Cables rise through a slot in the edge of a robot's turntable. A guard must close the slot's open mouth and shield the cables from behind.

- Datum: midway between two M6 threads, 130 mm apart, on a flat machined seat. The slot runs between them, 100 mm wide.
- The slot's closed end lies 80 mm inward of the threads' line; the turntable's edge lies 24 mm outward.
- At least 55 mm of the slot, from its closed end, stays free for the cables.
- The shield stands at least 70 mm above the seat and no more than 35 mm outward of the threads' line.
- It takes a 100 N push at its top edge.
- It can be removed with the cables in place, and has no sharp edges toward them.
- 600 a year.

Closing the mouth takes a level leg and shielding takes an upright one, so one 3 mm sheet of S235 with a single 90° bend does both. It is laser-cut, bent, tumbled to take the edges off beside the cables, and painted.

The piece is 152 mm wide and laps the slot by 26 mm on each side, which gives room for the two 6.6 mm holes. The level leg reaches 16 mm inward of the screws and leaves 64 mm of the slot free. The upright's outer face stands 30 mm outward, just past the turntable's edge, and rises 80 mm.

A 100 N push at the top gives 6 × 100 × 77 / (152 × 3²) = 34 MPa at the bend, far below the steel's yield. Two screws free the cover without disturbing a cable. Its upper corners are rounded by 10 mm.

The part in build123d (millimetres):

```python
"""Slot cover."""

import math
from collections import namedtuple
from build123d import *

CLEARANCE = {3: 3.4, 4: 4.5, 5: 5.5, 6: 6.6, 8: 9, 10: 11, 12: 13.5, 16: 17.5}
SLOT_WIDE = 100


def on_x(x, way=1, y=0, z=0):
    return Plane((x, y, z), x_dir=(0, 1, 0), z_dir=(way, 0, 0))


def within(frame, face):
    return Plane(frame * face.location)


def outline(points):
    """A polygon; a point's third number rounds that corner."""
    with BuildSketch() as sketch:
        with BuildLine():
            Polyline(*(p[:2] for p in points), close=True)
        make_face()
        for u, v, r in (p for p in points if len(p) == 3):
            fillet(sketch.vertices().sort_by_distance((u, v, 0))[0], r)
    return sketch.sketch


def prism(face, shape, high, draft=0, edge=0):
    """A sketch or a list of corners, raised from the face (sunk, if high is negative), its far edge rounded."""
    sketch = outline(shape) if isinstance(shape, list) else shape
    plan = sketch.face() if sketch.face().normal_at().Z * high > 0 else -sketch.face()
    with BuildPart() as part:
        extrude(plan, abs(high), taper=draft)
        if edge:
            fillet(part.faces().sort_by(Axis.Z)[-1 if high > 0 else 0].edges(), edge)
    return face.location * part.part.solid()


Sheet = namedtuple("Sheet", "thick corners holes bends windows", defaults=[(), ()])
BEND_R, BEND_K = 1.5, 0.43  # in thicknesses


def bend_allowance(sheet, angle):
    return math.radians(abs(angle)) * (BEND_R + BEND_K) * sheet.thick


def bend_axis(sheet, x, angle):
    return Vector(x - bend_allowance(sheet, angle) / 2, 0, (1 + BEND_R if angle > 0 else -BEND_R) * sheet.thick)


def leg_place(sheet, leg):
    """Carries the flat's coordinates to where that leg lies once it is bent."""
    place = Location()
    for x, angle in sheet.bends[:leg]:
        axis = bend_axis(sheet, x, angle)
        place = place * Pos(axis) * Rot(0, -angle, 0) * Pos(-axis) * Pos(-bend_allowance(sheet, angle), 0, 0)
    return place


def blank_of(sheet):
    with BuildSketch() as blank:
        add(outline(sheet.corners) if isinstance(sheet.corners, list) else sheet.corners)
        for window in sheet.windows:
            add(outline(window), mode=Mode.SUBTRACT)
        for x, y, d in sheet.holes:
            with Locations((x, y)):
                Circle(d / 2, mode=Mode.SUBTRACT)
    return blank.sketch


SLOT_ANGLE = Sheet(3, [(-16, -76, 4), (104, -76, 10), (104, 76, 10), (-16, 76, 4)], [(0, side * (SLOT_WIDE / 2 + 15), CLEARANCE[6]) for side in (1, -1)], [(27, 90)])
sheet = SLOT_ANGLE

blank = blank_of(sheet)
limits = [-1000, *(x + side * bend_allowance(sheet, angle) / 2 for x, angle in sheet.bends for side in (-1, 1)), 1000]
zones = [blank & outline([(a, -1000), (b, -1000), (b, 1000), (a, 1000)]) for a, b in zip(limits, limits[1:])]
with BuildPart() as part:
    for leg, zone in enumerate(zones[::2]):
        add(prism(Plane(leg_place(sheet, leg)), zone, sheet.thick))
    for leg, (zone, (x, angle)) in enumerate(zip(zones[1::2], sheet.bends)):
        box, place = zone.bounding_box(), leg_place(sheet, leg)
        edge = within(place, on_x(box.min.X)) * outline([(box.min.Y, 0), (box.max.Y, 0), (box.max.Y, sheet.thick), (box.min.Y, sheet.thick)])
        revolve(edge, Axis(bend_axis(sheet, x, angle), (0, -angle, 0)).located(place), abs(angle))

result = part.part
```
